- Holds the upper ends of two upright rods on which a robot's sprung drive wheel slides. The rods must stand parallel.
- Datum: midway between the rods, on the top face of a 4 mm steel chassis plate.
- Rods: 11.94 mm diameter, 30 mm to either side of the datum, coming up through 12.2 mm holes in the plate.
- The plate also has four 5.5 mm holes, at ±12.5 mm along the line of the rods and ±7 mm across it.
- A rubber buffer's M4 stud stands 2 mm out of the plate at the datum.
- Load: 270 N up on the wheel, 43 mm outside the plane of the rods, so 11.6 N m across that plane. At its peak of 8 N m the motor also pushes the 105 mm wheel forward or back with 152 N at the floor, 134 mm below the datum, so 20.4 N m along that plane, and 43 mm outside it, so 6.5 N m of twist about the upright. The wheel's mount holds the rods from 36 to 81 mm below the datum. With the robot lifted, each rod pulls down with about 26 N.
- Room: 15 mm toward the robot's middle, 47 mm forward, 30 mm up.
- Damp air. 3,000 a year.

What matters here is that the two rods stay parallel, because the wheel jams if they don't. Both seats are therefore reamed in one set-up, in a single block of 6061-T6 sawn from flat bar.

The seats are 11.9 mm for rods of 11.94 mm, so the rods are pressed in. A chamfer at the lower mouths starts them. The press takes the bending, since the plate's holes clear the rods. Each rod brings 5.8 N m across the plane of the rods and, about the middle of its seat, 76 N x 0.144 m = 10.9 N m along it. The twist pushes one rod inward and the other outward with 6.5/0.06 = 108 N. Taken at the middle of the wheel's mount, that adds at most 108 N x 0.069 m = 7.5 N m across the plane, so the worse rod brings 13.3 N m across and 10.9 N m along, together 17.2 N m. Over a 20 mm seat that is a pair of forces of about 17.2/0.0133 = 1,290 N, which is still light for aluminium on a 12 mm rod.

The block is 84 x 28 x 20 mm, which leaves 6 mm of wall beyond each rod. Four M5 threads, 14 mm deep, take screws from under the plate. The worst one sees about 400 N: 250 N from the load up on the wheel and 145 N from its push. The twist, 114 N sideways at each screw, is held by friction under the block. A 5.5 mm hole in the middle clears the buffer's stud.

The part in CadQuery (millimetres):

```python
"""Rod block."""

import cadquery as cq

MOUNT_SIZE = (84, 28, 45)
WHEEL_RODS = (-30, 30)
CAP_SCREWS = [(x, y) for x in (-12.5, 12.5) for y in (-7, 7)]
BLOCK_HIGH, BLOCK_SEAT, BLOCK_THREAD = 20, 11.9, 14  # the wheel rods are pressed into a block on the chassis
PITCH = {3: 0.5, 4: 0.7, 5: 0.8, 6: 1, 8: 1.25, 10: 1.5}


def blind_threads(body, spots, d, depth):
    """Tapped from the underside to depth, the core hole running three pitches further."""
    under = body.faces("<Z").workplane(origin=(0, 0, 0))
    body = under.pushPoints(spots).hole(d - PITCH[d], depth + 3 * PITCH[d])
    under = body.faces("<Z").workplane(origin=(0, 0, 0))
    return under.pushPoints(spots).hole(d, depth)


rods = [(x, 0) for x in WHEEL_RODS]
part = (
    cq.Workplane("XY")
    .box(*MOUNT_SIZE[:2], BLOCK_HIGH, centered=(True, True, False))
    .faces("<Z")
    .workplane(origin=(0, 0, 0))
    .pushPoints(rods)
    .hole(BLOCK_SEAT)
    # A chamfer of 0.5 at the mouth of each hole
    .faces("<Z")
    .edges("%CIRCLE")
    .chamfer(0.5)
    .faces("<Z")
    .workplane(origin=(0, 0, 0))
    .hole(5.5)  # clears the buffer's stud
)

result = blind_threads(part, CAP_SCREWS, 5, BLOCK_THREAD)
```
